- Catches a carrier dropped by a shuttle and leads it into an outlet tube below a deck.
- Carrier: 380 mm long, up to 4 kg, with bands of 104 mm diameter.
- Datum: the deck's top face and the outlet's axis. The deck is 10 mm thick with a 118.2 mm hole.
- The outlet tube is PVC, 110 mm outside and 105.4 mm inside. It comes from below and must end flush with the bore above it, without a step that catches a band.
- The shuttle's lowest plates pass 80 mm above the deck. The carrier's foot starts 113 mm above it.
- A belt drive runs 90 mm behind the axis.
- The shuttle may stop a few millimetres off centre.
- 240 a year, in a dry room.

PVC suits this piece because it cements to the PVC tube. I turn it from thick tube: spigot and socket first, then the mouth. A mould would not pay at 240 a year.

The mouth is 136 mm wide inside, so a 104 mm band may arrive 16 mm off centre. It narrows over 36 mm of height to 105.4 mm, the bore of the tube. The rim ends 60 mm above the deck and leaves 20 mm under the shuttle.

From below, a 110.2 mm socket takes the tube 28 mm deep, up to a shoulder that makes the bores meet. A 118 mm spigot drops into the deck's hole, and the 122 mm body above it rests on the deck. The wall is 3.9 mm at the spigot, 5.9 mm round the socket above it and 3 mm at the rim. The carrier falls 89 mm to the throat, which is 4 × 9.81 × 0.089 = 3.5 J.

The model, in OpenSCAD:

```openscad
// Funnel.

$fn = 192;

TUBE_D = 110;
TUBE_WALL = 2.3;
TUBE_BORE = TUBE_D - 2 * TUBE_WALL;
SOCKET_D = TUBE_D + 0.2;  // cemented socket for the system tube
DECK_T = 10;
FUNNEL_D = 122;
FUNNEL_RIM = 142;
FUNNEL_NECK = 35;
FUNNEL_H = 60;
FUNNEL_SPIGOT = 118;

// Outside and inside, from the rim down. The socket below takes the 110 system tube.
outside = [
    [FUNNEL_RIM / 2, FUNNEL_H],
    [FUNNEL_RIM / 2, FUNNEL_H - 1],
    [FUNNEL_D / 2, FUNNEL_NECK],
    [FUNNEL_D / 2, 0],
    [FUNNEL_SPIGOT / 2, 0],
    [FUNNEL_SPIGOT / 2, 0.5 - DECK_T],
    [FUNNEL_SPIGOT / 2 - 0.5, -DECK_T]
];
inside = [
    [FUNNEL_RIM / 2 - 3, FUNNEL_H],
    [TUBE_BORE / 2, 24],
    [TUBE_BORE / 2, 18],
    [SOCKET_D / 2, 18],
    [SOCKET_D / 2, -DECK_T]
];

module funnel() {
    rotate_extrude()
        polygon(concat(outside, [for (i = [len(inside) - 1 : -1 : 0]) inside[i]]));
}

funnel();
```
